A flight controller rides on four rubber ball dampers above a drone's deck, and this tray holds their lower ends. Measured from the tray's centre, the dampers stand at x ±16, y ±16 mm. Each has a neck 5.5 mm across with a groove for a 2 mm plate, and a head that projects 2 mm below that plate and must not touch the deck. The deck has M3 screw holes 16 mm from the centre on the x and y axes, and a central 20 mm hole through which a flat bundle of leads, 12 mm wide, comes up. The controller weighs under 0.1 kg. Thirty trays are needed a year, for dry outdoor use.

The damper groove sets the plate at 2 mm. The heads need more than 2 mm below it, so four round feet, 8 mm across and 4 mm tall, stand on the deck and leave the heads 2 mm clear. Each M3 screw runs down through a foot, so tightening it doesn't bend the plate.

The plate is 44 mm square. Its 6 mm corner radii are concentric with the damper holes and leave 3.25 mm of material round each. A central window, 18 mm square, passes the leads with 3 mm to spare on each side.

Loads are a few newtons, so PA12 is strong enough, and it lets the damper heads be pushed through without cracking the holes. Powder printing makes plate and feet in one piece, laid with the feet upward.

CAD program (build123d, mm):

```python
"""Lower tray."""

import math
from build123d import *

M3_CLEAR = 3.4
TRAY_W, TRAY_T, TRAY_FOOT, TRAY_PITCH, TRAY_WINDOW = 44, 2, 4, 32, 18
DAMPER_NECK = 5.5
DOWN = (Align.CENTER, Align.CENTER, Align.MAX)


def polar(r, angle):
    return r * math.cos(math.radians(angle)), r * math.sin(math.radians(angle))


TRAY_SCREWS = [polar(TRAY_PITCH / 2, 90 * k) for k in range(4)]
DAMPERS = [(i * TRAY_PITCH / 2, j * TRAY_PITCH / 2) for i in (-1, 1) for j in (-1, 1)]


def tray_plan():
    with BuildSketch() as plan:
        RectangleRounded(TRAY_W, TRAY_W, (TRAY_W - TRAY_PITCH) / 2)
        with Locations(*DAMPERS):
            Circle(DAMPER_NECK / 2, mode=Mode.SUBTRACT)
    return plan.sketch


with BuildPart() as tray:
    extrude(tray_plan(), amount=TRAY_T)
    with BuildSketch():
        RectangleRounded(TRAY_WINDOW, TRAY_WINDOW, 4)
    extrude(amount=TRAY_T, mode=Mode.SUBTRACT)
    with Locations(*TRAY_SCREWS):
        Cylinder(4, TRAY_FOOT, align=DOWN)
        Hole(M3_CLEAR / 2)

result = tray.part
```
